Left half of a toy robot's torso, holding motor and gears. Datum: seam plane; positions are (forward, up) in mm.

- Flank 17 from the seam.
- Motor at (10, 43.5): 12 round, 10 over flats, rear end 13.3 left of the seam; two leads leave it.
- Axle at (0, 46.1): 6.6 journal turns at the flank; it must stand unaided during assembly, on a 7.4 flange just right of the seam, a 6 land at the seam and a 5.6 collar 14 left of it.
- Steel pins, 1.5, at (9.3, 53.7) and (7.1, 64), ending 1.4 left of the seam. Their gears start 3 and 5.1 right of it.
- Hooked 4.5 pegs, catching 4.7 deep, at (0, 33.1), (0, 59.1), (14.1, 61.8), (18.5, 50.8).
- The kit's other models hang on a fifth such peg at (13.8, 33.8), a bored knuckle at (28.2, 47.7) and a lug at (-7.2, 65.9).
- Half seats at the seam: neck (8.7, 80.7), chest plates (24.9, 62), (23.8, 40.3).
- Screws 2.2 x 8 from the left at (17, 70.3), (-6.5, 35), into 4.4 posts that pass the seam by 1.
- Leg load 0.8 N, 20 outside the flank.
- 100,000 a year.

Everything inside has to stack from the open seam, so I mould one ABS shell with 1.5 mm walls and let all its posts point that way.

The motor drops into a cradle that starts 4 mm left of the seam and grips 9 mm of its length on four crush ribs. They bite 0.04 mm a side and the cradle leaves 0.1 mm a side round the can, so it takes cans from 11.92 to 12.2 mm round and 9.92 to 10.2 mm over flats; a smaller one sits loose. A slot in the cradle lets the leads out. The axle stands in a sleeve with 0.4 mm of play on its collar and land, its flange resting on the sleeve's end, and its journal runs in a 6.8 mm bearing at the flank.

The gear pins' posts reach past the seam, to 0.15 mm short of their gears, so each pin is held close to its load. A rib ties the front post to the cradle.

Peg sockets are 4.7 mm deep in 7 mm bosses. The leg's 0.8 N at 20 mm is 16 N mm, a couple of 16/4.7 = 3.4 N over that depth. Screw heads sit in 4.6 mm wells, and each well's end has a 1 mm recess that locates the other half's post.

The part in CadQuery (millimetres):

```python
"""Left shell. x is forward, y up, and z = 0 the seam. It is built with its flank at +z and mirrored at the end, so that the finished shell lies at -z."""

import cadquery as cq
from math import atan2, cos, degrees, radians, sin, sqrt, tan


def polar(length, angle, start=(0, 0)):
    """The point at that length and angle from start."""
    return (start[0] + length * cos(radians(angle)), start[1] + length * sin(radians(angle)))


def lean(height, angle=1):
    """What a drafted wall loses over its height."""
    return height * tan(radians(angle))


DRAFT, RIB_DRAFT = 1, 0.8
WALL, RIB = 1.5, 1.1
PEG, PEG_LENGTH, FIT = 4.5, 6, 0.05  # a fixed peg is round or hexagonal and slides into its socket
SOCKET, SOCKET_BOSS = PEG + FIT, 7
CATCH = 1.3
HOOK_ROOM = 5.4
BORE_LENGTH = PEG_LENGTH - CATCH
GRIP_ROOM = 0.1
CRUSH = 0.04
RUN = 0.2  # clearance of a turning pin
PLAY = 0.15  # end play at each face
LEAD_IN = 0.3
SIDE_MODULE, SIDE_TEETH, CRANK_TEETH = 1, 8, 18
CRANK_DISTANCE = SIDE_MODULE * (SIDE_TEETH + CRANK_TEETH) / 2
CRANK_RADIUS, CRANK_ANGLE = 7, 78
LEG_DROP = 22
SOLE = 4.3
LOWER = (0, SOLE + LEG_DROP + CRANK_RADIUS * sin(radians(CRANK_ANGLE)))
AXLE = polar(CRANK_DISTANCE, 90, LOWER)
UPPER = polar(CRANK_DISTANCE, 90, AXLE)
SHOULDER = (18.5, 59.8)
BRACKET_PEGS = ((-4.4, 2), (0, -9))  # from the shoulder
SPARE_SOCKET = (13.8, 33.8)
FLANK_SOCKETS = [LOWER, UPPER, SPARE_SOCKET, *((SHOULDER[0] + x, SHOULDER[1] + y) for x, y in BRACKET_PEGS)]
FLANK, EDGE_RADIUS = 17, 2
INSIDE = FLANK - WALL
CROWN, TOP_SLOPE, BACK_SLOPE = (5, 82.3), 23.5, 59
CHEST, BELLY, BELLY_RADIUS, BELLY_BLEND = 23.8, (4.5, 48), 21.8, 8
BAND, BAND_HALF, BAND_HEIGHTS = 0.7, 6.5, (52.5, 73.5)
DOME_AT, DOME_SUNK, DOME_RADIUS = 14.5, 1.5, 6.5
LUG_AT, LUG_PROUD, LUG_RADIUS, LUG_FACES = 20.3, 2, 3.2, (11.5, 14.5)
LEAD_HOLE, LEAD_HOLE_AT = 2.8, 13  # down the back from the crown
KNUCKLE, KNUCKLE_RADIUS, KNUCKLE_HALF, KNUCKLE_WEB = (28.2, 47.7), 3.3, 7, (3, 6)
WINDOW_AT, WINDOW = 49.4, (5.4, 4)
HATCH_AT, HATCH, HATCH_ANGLE, HATCH_FRAME = (6.6, 72.7), (7, 10.6), -25, 0.5
HATCH_PANE_AT, HATCH_PANE, HATCH_LATCH_AT, HATCH_LATCH = (-1.7, -2.7), (2.4, 3), (2, -2.6), 0.8
VENT_AT, VENT, VENT_PITCH, VENTS = (12.7, 72.6), (0.5, 3.3), 1, 4
PANEL_LINES = (((5.2, 38.6), 5, -25), ((6.3, 35.8), 4.6, 62), ((6, 39.2), 1.2, 62), ((6.9, 38.9), 1.2, 62), ((18.2, 64.6), 1.8, 90))
LINE_WIDTH = 0.4
RELIEF = 0.4
ENGRAVED = 0.2
LEFT_LOUVRES, LEFT_LOUVRE_END = (67.8, 70.2, 72.2), 14
SHELL_POSTS, SCREW_POST, HEAD_POST, SPIGOT = ((17, 70.3), (-6.5, 35)), 4.4, 7, 1
SCREW_HOLE = 2.4
SCREW_WELL = 4.6
SCREW_SEAT = SPIGOT + WALL
SEAT_DEPTH = 5.5  # of the ribs behind the neck's peg and the chest sockets
MOTOR, MOTOR_FLATS, MOTOR_LENGTH, MOTOR_FACE = 12, 10, 15, 1.7
CRADLE_WALL, CRADLE_RIM, CRADLE_RELIEF, CRADLE_SLOT, CRADLE_SLOT_ANGLE = 1.3, 4, 9, 3.6, 122
CRADLE_ROOM, CRUSH_RIB = 0.1, 1
MODULE, MOTOR_TEETH, WHEEL_TEETH, PINION_TEETH, OUTPUT_TEETH = 0.5, 8, 33, 9, 39
GEAR_STEP = 2.1
FIRST_GEAR = 3
GEAR_PIN_LENGTH = 16
GEAR_PIN_END = 14.6
GEAR_PIN_SEAT = 1.55
GEAR_POST = 3.6
GEAR_PIN_GRIP = 2.5
POST_FLAT_AT, POST_FLAT_LENGTH = 1.5, 2.7  # off the top pin's axis, and from the tip of its left post
FRONT_PIN_ANGLE, TOP_PIN_ANGLE, MOTOR_ANGLE = 39, 102, -86
FRONT_PIN = polar(MODULE * (OUTPUT_TEETH + PINION_TEETH) / 2, FRONT_PIN_ANGLE, AXLE)
TOP_PIN = polar(MODULE * (WHEEL_TEETH + PINION_TEETH) / 2, TOP_PIN_ANGLE, FRONT_PIN)
MOTOR_AT = polar(MODULE * (WHEEL_TEETH + MOTOR_TEETH) / 2, MOTOR_ANGLE, FRONT_PIN)
GEAR_AT = [FIRST_GEAR + k * GEAR_STEP for k in range(3)]
AXLE_COLLAR = 5.6
PILOT, PILOT_ROOM = 8.4, 0.4  # the sleeve that holds the axle while the gearbox is built; the axle runs clear of it
JOURNAL = 6.6
JOURNAL_DEPTH = 2.3
PILOT_LENGTH = FLANK - JOURNAL_DEPTH
MARK = 1.2
FLANK_MARK_AT = 5.6
DRUM_RIM = 44.2
DRUM_PEG_DROP = 3.9
WHEEL_Z, PLATE, PLATE_FACE = 62, (10, 7.4), 24.9
CHEST_SOCKETS = ((PLATE_FACE, WHEEL_Z), (CHEST, DRUM_RIM - DRUM_PEG_DROP))
PLATE_THICK, PLATE_FLANGE, PLATE_FLANGE_THICK, PLATE_DEPTH = 2.6, 1.5, 1.2, PEG_LENGTH
NECK_PEG_AT = 4


def level(z=0, at=(0, 0), angle=0):
    """A workplane parallel to the seam, with its origin at that place and its x axis at that angle."""
    return cq.Workplane(cq.Plane((*at, z), (*polar(1, angle), 0), (0, 0, 1)))


def socket(diameter, depth, draft=0):
    """The cutter for a round hole down from z = 0, with a lead-in at its mouth."""
    mouth = diameter / 2 + lean(depth - LEAD_IN, draft)
    return (
        cq.Workplane("XZ")
        .polyline([(0, 0), (mouth + LEAD_IN, 0), (mouth, -LEAD_IN), (diameter / 2, -depth), (0, -depth)])
        .close()
        .revolve()
    )


def post(diameter, height):
    """A drafted post that hangs from z = 0 and has that diameter at its tip."""
    return cq.Workplane(
        obj=cq.Solid.makeCone(diameter / 2, diameter / 2 + lean(height, RIB_DRAFT), height, cq.Vector(0, 0, -height))
    )


def rib(base, length, width, height):
    """A drafted rib that has that length and width at its tip, on the base, and widens over its height."""
    wider = 2 * lean(height, RIB_DRAFT)
    return base.rect(length, width).workplane(offset=height).rect(length + wider, width + wider).loft(ruled=True)


def on_top(along, above=0):
    """A place on the torso's sloping top, from the crown."""
    return polar(above, 90 - TOP_SLOPE, polar(along, -TOP_SLOPE, CROWN))


def on_back(along, above=0):
    """A place on the torso's sloping back, from the crown."""
    return polar(above, 90 + BACK_SLOPE, polar(-along, BACK_SLOPE, CROWN))


LUG_ROOT, LUG = on_back(LUG_AT), on_back(LUG_AT, LUG_PROUD)


def torso_outline(inset=0):
    chest_top = (CHEST, CROWN[1] - (CHEST - CROWN[0]) * tan(radians(TOP_SLOPE)))
    chest_foot = (CHEST, BELLY[1] - sqrt(BELLY_RADIUS**2 - (CHEST - BELLY[0]) ** 2))
    to_belly = cq.Vector(*BELLY) - cq.Vector(*CROWN)
    along = to_belly.dot(cq.Vector(*polar(1, 180 + BACK_SLOPE)))
    back_foot = polar(along + sqrt(BELLY_RADIUS**2 - to_belly.Length**2 + along**2), 180 + BACK_SLOPE, CROWN)
    wire = (
        cq.Workplane()
        .moveTo(*chest_foot)
        .lineTo(*chest_top)
        .lineTo(*CROWN)
        .lineTo(*back_foot)
        .threePointArc(polar(BELLY_RADIUS, -90, BELLY), chest_foot)
        .close()
        .val()
    )
    face = cq.Face.makeFromWires(wire)
    feet = sorted(face.Vertices(), key=lambda v: v.Y)[:2]
    outline = face.fillet2D(BELLY_BLEND, feet).outerWire()
    return outline.offset2D(-inset, "intersection")[0] if inset else outline


def torso_body(inset=0):
    """One half of the torso with its dome; with an inset, the room inside it."""
    dome = (
        cq.Workplane()
        .sphere(DOME_RADIUS - inset, angle1=0)
        .rotate((0, 0, 0), (0, 0, 1), -110)
        .translate((*on_top(DOME_AT, -DOME_SUNK), 0))
    )
    return (
        cq.Workplane()
        .add(torso_outline(inset))
        .toPending()
        .extrude(FLANK - inset, taper=DRAFT)
        .faces(">Z")
        .edges()
        .fillet(EDGE_RADIUS - 0.8 * inset)
        .union(dome)
    )


def rim_openings():
    """The cutters for what opens in the seam of the two shells."""
    # The two chest sockets and their flanges
    sockets = (
        cq.Workplane()
        .pushPoints([(face + 1 - (PLATE_DEPTH + 1) / 2, z) for face, z in CHEST_SOCKETS])
        .rect(PLATE_DEPTH + 1, PLATE[1] + RUN)
        .extrude((PLATE[0] + RUN) / 2, taper=RIB_DRAFT)
    )
    flanges = (
        cq.Workplane()
        .pushPoints([(face - PLATE_THICK - PLATE_FLANGE_THICK / 2, z) for face, z in CHEST_SOCKETS])
        .rect(PLATE_FLANGE_THICK + RUN, PLATE[1] + RUN)
        .extrude((PLATE[0] + RUN) / 2 + PLATE_FLANGE, taper=RIB_DRAFT)
    )
    # Window behind the knuckle
    window = cq.Workplane().box(WALL + 1, WINDOW[1], WINDOW[0]).translate((CHEST - WALL / 2, WINDOW_AT, 0))
    # Seat of the neck's peg
    up = (*polar(1, 90 - TOP_SLOPE), 0)
    bore = SEAT_DEPTH + FIT
    mouth = SOCKET + 2 * lean(bore - LEAD_IN, RIB_DRAFT)
    to_corners = 1 / cos(radians(30))  # from a hexagon's width over flats to that over corners
    seat = (
        cq.Workplane(cq.Plane((*on_top(NECK_PEG_AT, FIT), 0), (*polar(1, -TOP_SLOPE), 0), up))
        .polygon(6, (mouth + 2 * LEAD_IN) * to_corners)
        .workplane(offset=-LEAD_IN)
        .polygon(6, mouth * to_corners)
        .workplane(offset=LEAD_IN - bore)
        .polygon(6, SOCKET * to_corners)
        .loft(ruled=True)
    )
    hook_room = cq.Workplane(
        obj=cq.Solid.makeCone(
            HOOK_ROOM / 2 + lean(CATCH, RIB_DRAFT),
            HOOK_ROOM / 2,
            CATCH,
            cq.Vector(*on_top(NECK_PEG_AT, -SEAT_DEPTH - CATCH), 0),
            cq.Vector(*up),
        )
    )
    # Way out for the leads
    lead_hole = (
        cq.Workplane(cq.Plane((*on_back(LEAD_HOLE_AT), 0), (0, 0, 1), (*polar(1, BACK_SLOPE + 90), 0)))
        .circle(LEAD_HOLE / 2)
        .extrude(1.5 * WALL, both=True)
    )
    return sockets.union(flanges).union(window).union(seat).union(hook_room).union(lead_hole)


def shell(louvres, louvre_end):
    """What both shells have in common."""
    body = torso_body()
    # Raised band up the chest, and the louvres beside it
    band = (
        cq.Workplane()
        .center(CHEST + BAND - (WALL + BAND) / 2, sum(BAND_HEIGHTS) / 2)
        .rect(WALL + BAND, BAND_HEIGHTS[1] - BAND_HEIGHTS[0])
        .extrude(BAND_HALF, taper=DRAFT)
    )
    slats = (
        cq.Workplane()
        .pushPoints([(CHEST + RELIEF - WALL / 2, z) for z in louvres])
        .rect(WALL, LINE_WIDTH + 2 * lean(louvre_end))
        .extrude(louvre_end, taper=DRAFT)
    )
    body = body.union(band).union(slats)
    # Lug on the back, and the knuckle on its web: other models hang on them
    lug_foot = -LUG_PROUD - WALL / 2
    lug = (
        level(LUG_FACES[0], LUG, BACK_SLOPE + 90)
        .moveTo(lug_foot, -LUG_RADIUS)
        .lineTo(0, -LUG_RADIUS)
        .threePointArc((LUG_RADIUS, 0), (0, LUG_RADIUS))
        .lineTo(lug_foot, LUG_RADIUS)
        .close()
        .extrude(LUG_FACES[1] - LUG_FACES[0])
    )
    under_lug = (
        cq.Workplane(cq.Plane((*LUG_ROOT, 0), (*polar(1, BACK_SLOPE + 90), 0), (*polar(1, BACK_SLOPE), 0)))
        .polyline([(-WALL / 2, 0), (0, 0), (lean(LUG_FACES[0]), LUG_FACES[0]), (-WALL / 2, LUG_FACES[0])])  # draft for the core under the lug
        .close()
        .extrude(LUG_RADIUS, both=True)
    )
    web_length = KNUCKLE[0] - CHEST + 1
    web = (
        level(KNUCKLE_WEB[0], KNUCKLE)
        .center(-web_length / 2, 0)
        .rect(web_length, 2 * KNUCKLE_RADIUS)
        .extrude(KNUCKLE_WEB[1] - KNUCKLE_WEB[0], taper=2 * DRAFT)
    )
    body = (
        body.union(lug)
        .union(under_lug)
        .union(web)
        .union(level(0, KNUCKLE).circle(KNUCKLE_RADIUS).extrude(KNUCKLE_WEB[0]))
        .union(level(KNUCKLE_WEB[0], KNUCKLE).circle(KNUCKLE_RADIUS).extrude(KNUCKLE_HALF - KNUCKLE_WEB[0], taper=DRAFT))
        .cut(post(SOCKET, KNUCKLE_HALF).translate((*KNUCKLE, KNUCKLE_HALF)))
        .cut(torso_body(WALL))
    )
    # Sockets for the crank pins and the bracket, and one for other models
    for at in FLANK_SOCKETS:
        body = body.union(post(SOCKET_BOSS, BORE_LENGTH - WALL).translate((*at, INSIDE)))
    tie_length = CHEST - WALL - SHOULDER[0]
    tie_base = level(FLANK - BORE_LENGTH, FLANK_SOCKETS[-1]).center(tie_length / 2, 0)
    body = body.union(rib(tie_base, tie_length, SOCKET_BOSS - 1, BORE_LENGTH - WALL))  # ties that boss to the chest
    for at in FLANK_SOCKETS:
        body = body.cut(socket(SOCKET, BORE_LENGTH, RIB_DRAFT).translate((*at, FLANK)))
    body = body.cut(socket(JOURNAL + RUN, WALL).translate((*AXLE, FLANK)))
    # Ribs that seat the neck's peg and back the chest sockets
    neck_angle = 90 - TOP_SLOPE
    ribs = rib(level(0, on_top(NECK_PEG_AT), neck_angle), 2 * SEAT_DEPTH, SOCKET_BOSS + 2 * RIB, FLANK).cut(
        level(0, on_top(NECK_PEG_AT), neck_angle)
        .rect(2 * (SEAT_DEPTH - RIB), SOCKET_BOSS)
        .extrude(FLANK, taper=RIB_DRAFT)
    )
    for face, z in CHEST_SOCKETS:
        for side in (-1, 1):
            ribs = ribs.union(rib(level(0, (face - SEAT_DEPTH / 2, z + side * PLATE[1] / 4)), SEAT_DEPTH, RIB, FLANK))
    body = body.union(ribs.intersect(torso_body(WALL / 2))).cut(rim_openings())
    # Hatch, vents and panel lines on the flank
    frame = (
        level(FLANK, HATCH_AT, HATCH_ANGLE)
        .rect(*HATCH)
        .rect(HATCH[0] - 2 * HATCH_FRAME, HATCH[1] - 2 * HATCH_FRAME)
        .extrude(RELIEF)
    )
    latch = (
        level(FLANK, HATCH_AT, HATCH_ANGLE)
        .transformed(rotate=(0, 0, -90), offset=(*HATCH_LATCH_AT, 0))
        .polygon(3, 2 * HATCH_LATCH)
        .extrude(RELIEF)
    )
    pane = level(FLANK, HATCH_AT, HATCH_ANGLE).center(*HATCH_PANE_AT).rect(*HATCH_PANE).extrude(-RELIEF)
    vents = level(FLANK, VENT_AT, HATCH_ANGLE).rarray(VENT_PITCH, 1, VENTS, 1).rect(*VENT).extrude(-RELIEF)
    body = body.union(frame).union(latch).cut(pane).cut(vents)
    for at, length, angle in PANEL_LINES:
        body = body.cut(level(FLANK, at, angle).rect(length, LINE_WIDTH).extrude(-RELIEF))
    # Timing marks, straight forward of the two pegs at x = 0, on which the leg's geared cranks turn. On this side each crank
    # goes on with its own mark over the shell's. In that position one tooth out moves the crank's leg pin up or down by 2.4,
    # and the leg will not go on
    marks = (
        level(FLANK)
        .pushPoints([polar(FLANK_MARK_AT, 0, at) for at in (LOWER, UPPER)])
        .polygon(3, 2 * MARK)
        .extrude(-ENGRAVED)
    )
    return body.cut(marks)


def post_tie(diameter):
    """The web that joins the lower screw post, of that diameter, to the belly."""
    at = SHELL_POSTS[1]
    base = level(0, at, degrees(atan2(at[1] - BELLY[1], at[0] - BELLY[0]))).center(HEAD_POST / 2, 0)
    return rib(base, HEAD_POST, diameter / 2, FLANK).intersect(torso_body(WALL / 2))


def motor_section(base, grow=0):
    """Draws the motor's section on the base, larger by grow all round."""
    radius, x = MOTOR / 2 + grow, MOTOR_FLATS / 2 + grow
    y = sqrt(radius**2 - x**2)
    return (
        base.moveTo(x, -y)
        .lineTo(x, y)
        .threePointArc((0, radius), (-x, y))
        .lineTo(-x, -y)
        .threePointArc((0, -radius), (x, -y))
        .close()
    )


def motor_block(start, end, grow):
    """The motor's section, larger by grow at z = start and drafted outward to z = end."""
    far = motor_section(level(start, MOTOR_AT), grow).workplane(offset=end - start)
    return motor_section(far, grow + lean(abs(end - start), DRAFT)).loft()


def make_left_shell():
    motor_end = MOTOR_LENGTH - MOTOR_FACE
    body = shell(LEFT_LOUVRES, LEFT_LOUVRE_END)
    # Wells for the two screws, each with a seat for the other shell's post
    body = body.union(post_tie(HEAD_POST))
    for at in SHELL_POSTS:
        body = (
            body.union(post(HEAD_POST, INSIDE).translate((*at, INSIDE)))
            .cut(socket(SCREW_POST + GRIP_ROOM, SPIGOT).mirror("XY").translate((*at, 0)))
            .cut(level(0, at).circle(SCREW_HOLE / 2).extrude(SCREW_SEAT))
            .cut(post(SCREW_WELL, FLANK - SCREW_SEAT).translate((*at, FLANK)))
        )
    # Motor cradle, with four crush ribs, room behind the motor for its tags and a slot for the leads
    crush_from = CRADLE_RIM + LEAD_IN
    crush_length = motor_end - crush_from
    crush_ribs = (
        level(crush_from, MOTOR_AT)
        .rect(CRUSH_RIB, MOTOR + CRADLE_WALL)
        .extrude(crush_length)
        .union(level(crush_from, MOTOR_AT).rect(MOTOR_FLATS + CRADLE_WALL, CRUSH_RIB).extrude(crush_length))
        .cut(motor_section(level(crush_from, MOTOR_AT), -CRUSH).extrude(crush_length))
    )
    slot_length = MOTOR / 2 + 2 * CRADLE_WALL
    slot = (
        level(0, MOTOR_AT, CRADLE_SLOT_ANGLE)
        .center(slot_length / 2, 0)
        .rect(slot_length, CRADLE_SLOT)
        .extrude(INSIDE, taper=DRAFT)
    )
    body = (
        body.union(motor_block(CRADLE_RIM, INSIDE, CRADLE_WALL))
        .cut(motor_block(motor_end, CRADLE_RIM, CRADLE_ROOM))
        .union(crush_ribs)
        .cut(post(CRADLE_RELIEF, INSIDE - motor_end).mirror("XY").translate((*MOTOR_AT, motor_end)))
        .cut(slot)
    )
    # Pilot sleeve for the axle, behind the left pinion's bearing
    body = (
        body.union(post(PILOT, INSIDE).translate((*AXLE, INSIDE)))
        .cut(post(AXLE_COLLAR + PILOT_ROOM, PILOT_LENGTH).mirror("XY").translate((*AXLE, 0)))
        .cut(socket(JOURNAL + RUN, JOURNAL_DEPTH).translate((*AXLE, FLANK)))
    )
    # Posts of the two gear pins: they reach past the seam, and a rib ties the front one to the cradle
    tie_length = MODULE * (WHEEL_TEETH + MOTOR_TEETH) / 2 - MOTOR / 2 - CRADLE_WALL / 2
    tie_base = level(CRADLE_RIM, FRONT_PIN, MOTOR_ANGLE).center(tie_length / 2, 0)
    body = body.union(rib(tie_base, tie_length, RIB, INSIDE - CRADLE_RIM))
    for at, start in ((FRONT_PIN, GEAR_AT[0]), (TOP_PIN, GEAR_AT[1])):
        tip = PLAY - start
        depth = GEAR_PIN_LENGTH - GEAR_PIN_END - tip
        body = (
            body.union(post(GEAR_POST, INSIDE - tip).translate((*at, INSIDE)))
            .cut(socket(GEAR_PIN_SEAT, depth).mirror("XY").translate((*at, tip)))
            .cut(post(GEAR_PIN_SEAT, depth - GEAR_PIN_GRIP).mirror("XY").translate((*at, tip)))
        )
    # A flat on the top post, where the first gear's teeth run past it
    flat = (
        level(PLAY - GEAR_AT[1], polar(-POST_FLAT_AT, TOP_PIN_ANGLE, TOP_PIN), TOP_PIN_ANGLE)
        .center(-RIB / 2, 0)
        .rect(RIB, GEAR_POST)
        .extrude(POST_FLAT_LENGTH, taper=RIB_DRAFT)
    )
    return body.cut(flat).mirror("XY")


result = make_left_shell()
```
